We need 30 a year of the piece that holds down the main bearing of a desk robot arm, without play, as the arm's tilt lifts one side of it with about 22 N. Heights count from the bearing's lower face: the bearing is 62 mm outside and 6 mm high, its outer ring begins at 56 mm, everything inside that diameter turns, and a turntable passes at 8 mm. The bearing stands on the rim of a 9.5 mm plate whose top is at zero, and four 2.9 x 22 mm tapping screws on a 44 mm radius go through both pieces into pillars, all inside a drum of 105 mm bore whose rim is at 7.5 mm.

The piece must press on the outer ring only, so it is a seat with a lip: a 59 mm opening leaves 1.5 mm of lip over the ring and clears all that turns.

It is printed in PLA with the seat upward and a little full. The seat is then milled to 61.95 mm, a light press fit that a raw print wouldn't give reliably.

The seat is 5.75 mm deep for a 6 mm ring. The ring stands 0.25 mm proud, and the four screws pull on the bearing before deck and plate can meet. With a full-depth seat the ring could stay loose.

The deck is 7.25 mm high and comes level with the drum's rim, 0.5 mm below the turntable. The screw heads are sunk 3 mm. A 4 mm wall surrounds the bearing, and four arms 11 mm wide reach the drum with 0.2 mm of play.

The model, in build123d:

```python
"""Bearing deck. Seat for bearing 6710. Its lip clamps the outer ring on the plate below. Z counts from the deck's lower face, 0.25 mm above the bearing's."""

from math import cos, hypot, radians, sin
from build123d import *

LEAD_IN = 0.4
SLIP = 0.2  # play of a printed pilot
TIGHT = 0.05
NIP = 0.25  # a bearing's ring stands so much proud of its seat, so that the screws clamp it
M3_HOLE = 3.4
HEAD_WELL_D = 6  # round the head of an M3 or 2.9 screw
DRUM_D, DRUM_H = 110, 46
DRUM_WALL = 2.5
BEARING_D = 62
BEARING_W = 6
BEARING_LIP, BEARING_WALL = 1.5, 4
BEARING_Z = DRUM_H - BEARING_LIP - BEARING_W
SEAT_D = BEARING_D - TIGHT
DECK_SCREW_R = 44
DECK_ARM_W = 11
DECK_WELL = 3
DECK_H = DRUM_H - BEARING_Z - NIP
UP = (Align.CENTER, Align.CENTER, Align.MIN)


def polar(r, angle, start=(0, 0)):
    return (start[0] + r * cos(radians(angle)), start[1] + r * sin(radians(angle)))


DECK_SCREWS = [polar(DECK_SCREW_R, 45 + 90 * k) for k in range(4)]


def spider(d):
    """A disc with four arms, whose ends centre it in the drum."""
    reach = DRUM_D / 2 - DRUM_WALL - SLIP
    with BuildSketch() as outline:
        Circle(d / 2)
        for turn in (-45, 45):
            Rectangle(DRUM_D, DECK_ARM_W, rotation=turn)
        Circle(reach, mode=Mode.INTERSECT)
        fillet([v for v in outline.vertices() if hypot(v.X, v.Y) < reach - 1], 3)
    return outline.sketch


with BuildPart() as deck:
    extrude(spider(BEARING_D + 2 * BEARING_WALL), DECK_H)
    Hole(BEARING_D / 2 - BEARING_LIP)
    Cylinder(SEAT_D / 2, BEARING_W - NIP, align=UP, mode=Mode.SUBTRACT)
    chamfer(deck.edges().group_by(Axis.Z)[0], LEAD_IN)
    with Locations(*[(x, y, DECK_H) for x, y in DECK_SCREWS]):
        CounterBoreHole(M3_HOLE / 2, HEAD_WELL_D / 2, DECK_WELL)

result = deck.part
```
